- Gear wheel of a servo's second reduction, turning above the motor at up to about 1,200 rpm. 10,000 a year.
- Heights from the underside of its teeth.
- Driver: 13-tooth pinion, module 0.3, 20°, shift +0.8, 8.7 mm away, ending at z 1.55. Ratio 45:13.
- A fixed post, Ø6.4, stands on the wheel's own axis from below up to z 3.0. The bush in it has its thrust face at z 3.1.
- The wheel is fixed on a pinion whose pin runs in that bush. Its stub spline lies at z 3.15 to 6.75: 8 teeth, module 0.4, 25°, shift +0.42, turned to Ø3.62, root Ø2.54.
- Another wheel passes overhead at z 6.95. A Ø6.35 pinion turns 8.7 mm away, from z 1.7 up.
- Stall torque 0.61 N·m, in both directions, in grease.

The post occupies the centre just where the teeth have to be, so the wheel becomes a bell. A toothed flange sits at the bottom, a Ø7 bore clears the post by 0.3 mm a side, and the grip on the pinion is above it. The roof at 3.15 mm leaves 0.05 mm of end play on the bush.

The flange has 45 teeth at module 0.3 and is 1.5 mm thick, since the driver ends at 1.55. A stall puts 0.61 / 0.00634 = 96 N on the teeth.

The hub is 9 mm outside, a 1 mm wall round the bore. Above 4.4 mm it steps in to a 6.5 mm neck. Hub and neck together grip the stub's full 3.6 mm in a broached tooth form with 0.02 mm of press. The neck stops 0.2 mm under the wheel overhead.

The bell is turned from 16MnCr5 bar, broached and hobbed. Only the toothed flange is case-hardened.

The model, in build123d:

```python
"""Second wheel. A bell that turns over the fixed post."""

import math
from collections import namedtuple
from build123d import *

BOTTOM_H = 5.6
MIDDLE_H = 22.4
LEAD_IN = 0.3
Gear = namedtuple("Gear", "module teeth shift topped pressure thinning", defaults=(0, 20, 0.05))
SECOND_WHEEL = Gear(0.3, 45, -0.8)
SECOND_PINION = Gear(0.4, 8, 0.42, 0.12, 25, 0.04)
FIRST_FACE = 1.1
SECOND_FACE = 1.5
THIRD_FACE = 2.7
SECOND_STUB_D = 3.6
SECOND_PILOT_D = 2.8
HUB_D, BELL_D, BELL_DEPTH, BELL_H, BELL_NECK_D = 9, 7, 3.15, 4.4, 6.5
PRESS = 0.02
END_PLAY = 0.05
WHEEL_GAP = 0.2
FACE_GAP = 0.15
BUSH_PROUD = 0.1
BUSH_FLANGE_T = 0.2
DECK_TOP = 20.5
CEILING = 9.4
TOP_Z = BOTTOM_H + MIDDLE_H
DECK_Z = BOTTOM_H + DECK_TOP
CENTRE_BUSH_Z = DECK_Z + BUSH_FLANGE_T
COVER_BUSH_Z = TOP_Z + CEILING - BUSH_PROUD
FIRST_Z = CENTRE_BUSH_Z + END_PLAY
SECOND_Z = FIRST_Z + FIRST_FACE + FACE_GAP
TRAIN_TOP = COVER_BUSH_Z - END_PLAY
SECOND_PINION_L = TRAIN_TOP - SECOND_Z - BELL_DEPTH
SECOND_STUB_L = SECOND_PINION_L - THIRD_FACE - WHEEL_GAP
UP = (Align.CENTER, Align.CENTER, Align.MIN)


def level(z):
    return Plane.XY.offset(z)


def polar(radius, angle):
    return radius * math.cos(angle), radius * math.sin(angle)


def tip_diameter(gear):
    return gear.module * (gear.teeth + 2 + 2 * gear.shift - 2 * gear.topped)


def root_diameter(gear):
    return gear.module * (gear.teeth - 2.5 + 2 * gear.shift)


def half_tooth(gear, radius):
    """Half the angle that an involute tooth takes up at that radius."""
    pressure = math.radians(gear.pressure)
    roll = math.acos(min(1, gear.module * gear.teeth / 2 * math.cos(pressure) / radius))
    at_pitch = (math.pi / 2 + 2 * gear.shift * math.tan(pressure) - gear.thinning) / gear.teeth
    return at_pitch + math.tan(pressure) - pressure - math.tan(roll) + roll


def toothed(gear, outside=None, inside=None, tight=0):
    """A gear's outline with a tooth on +x, between the diameters outside and inside, each tooth thinner by tight."""
    tip, root = (outside or tip_diameter(gear)) / 2, (inside or root_diameter(gear)) / 2
    base = gear.module * gear.teeth / 2 * math.cos(math.radians(gear.pressure))
    start = max(root, base)
    radii = [start + (tip - start) * (k / 4) ** 1.5 for k in range(5)]
    flank = [(r, half_tooth(gear, r) - tight / 2 / r) for r in radii]
    rising, falling = ([polar(r, side * a) for r, a in flank] for side in (-1, 1))
    feet = [polar(0.9 * root, side * flank[0][1]) for side in (1, -1)]
    with BuildSketch(mode=Mode.PRIVATE) as tooth:
        with BuildLine():
            Spline(rising)
            ThreePointArc(rising[-1], (tip, 0), falling[-1])
            Spline(falling)
            Polyline(falling[0], *feet, rising[0])
        make_face()
    with BuildSketch() as outline:
        Circle(root)
        with PolarLocations(0, gear.teeth):
            add(tooth.sketch)
    return outline.sketch


def tooth_gaps(gear):
    """What the hob takes out of a blank."""
    with BuildSketch() as gaps:
        Circle(tip_diameter(gear) / 2 + 1)
        add(toothed(gear, tip_diameter(gear) + gear.module / 10), mode=Mode.SUBTRACT)
    return gaps.sketch


with BuildPart() as wheel:
    Cylinder(BELL_NECK_D / 2, BELL_DEPTH + SECOND_STUB_L, align=UP)
    chamfer(wheel.edges().group_by(Axis.Z)[-1], LEAD_IN)
    Cylinder(HUB_D / 2, BELL_H, align=UP)
    Cylinder(tip_diameter(SECOND_WHEEL) / 2, SECOND_FACE, align=UP)
    Cylinder(BELL_D / 2, BELL_DEPTH, align=UP, mode=Mode.SUBTRACT)
    extrude(level(BELL_DEPTH) * toothed(SECOND_PINION, SECOND_STUB_D, SECOND_PILOT_D, PRESS), SECOND_STUB_L, mode=Mode.SUBTRACT, clean=False)
    extrude(tooth_gaps(SECOND_WHEEL), SECOND_FACE, mode=Mode.SUBTRACT, clean=False)

result = wheel.part
```
